- Floor of a small weatherproof sensor box on a rail inspection robot. It holds the tilt sensor true to the frame.
- It lies on a slotted aluminium beam 60 mm wide, whose slots run 20 mm either side of the middle and take M5 slot nuts. The beam's middle is the datum.
- On top: a cover with an 88 × 92 mm outline, the 92 along the beam, on a rubber gasket. Its M4 threads open downward at ±37 mm across and ±39 mm along.
- Inside: a 70 g sensor, 36 × 42 mm, with two M3 screws at opposite corners, 13 mm across and 16 mm along from the middle. It needs a flat seat.
- No screw head may stand up into the gasket or under the sensor.
- Rain and vibration; 30 a year.

A flat plate is enough, so I laser-cut it from 5 mm 6061-T6, then countersink and tap it. It is tumbled and anodised. At 88 × 92 mm with 3 mm corners it matches the cover and supports the whole gasket.

Four countersunk M5 screws at ±20 and ±32 mm go into the beam's slots. They lie inside the gasket but beyond the ends of the sensor, with their heads flush. These four holes and the sensor's two threads open onto the wet beam, and with dry screws rain could creep up through all six into the box. So the M5 heads are bedded in neutral-cure silicone, and the last 4 mm of the M3 screws are coated with it, when the box is put together. What squeezes out round the heads is wiped off flush before the sensor goes on, to keep its seat flat. A screw that is taken out later must be cleaned and sealed afresh.

The cover's screws come from below through 4.5 mm holes. At ±37 mm they pass beside the 60 mm beam, and their 7 mm heads clear it by 3.5 mm. The cover can therefore come off while the plate and its sensor stay in place, but only with the robot on the track. On its stand, the saddle that holds the beam's end rises to 8 mm below the plate, right under two of these 12 mm long screws, and they can't come out.

The 5 mm thickness takes the countersinks and the sensor's M3 threads. The sensor is 21 mm high, so its M3 × 25 screws engage 4 mm of thread and end 1 mm short of the beam.

The part in CadQuery (millimetres):

```python
"""Box base."""

import cadquery as cq

CLEARANCE = {3: 3.4, 4: 4.5, 5: 5.5, 6: 6.6, 8: 9}
BAR = 20
BOX_W = 88
BOX_D = 92
BOX_BASE_T = 5
BOX_SCREW = (37, 39)
BOX_FOOT = (BAR, 32)
IMU_SCREW = (13, 16)

# The M5 and M3 holes open onto the wet beam inside the gasket: their screws are set in neutral-cure silicone
result = (
    cq.Workplane("XY")
    .box(BOX_W, BOX_D, BOX_BASE_T, centered=(True, True, False))
    .edges("|Z")
    .fillet(3)
    .faces(">Z")
    .workplane(origin=(0, 0, BOX_BASE_T))
    .rarray(2 * BOX_FOOT[0], 2 * BOX_FOOT[1], 2, 2)
    .cskHole(CLEARANCE[5], 11.3, 90)
    .faces(">Z")
    .workplane(origin=(0, 0, BOX_BASE_T))
    .rarray(2 * BOX_SCREW[0], 2 * BOX_SCREW[1], 2, 2)
    .hole(CLEARANCE[4])
    .faces(">Z")
    .workplane(origin=(0, 0, BOX_BASE_T))
    .pushPoints([(s * IMU_SCREW[0], s * IMU_SCREW[1]) for s in (-1, 1)])
    .hole(3)
)
```
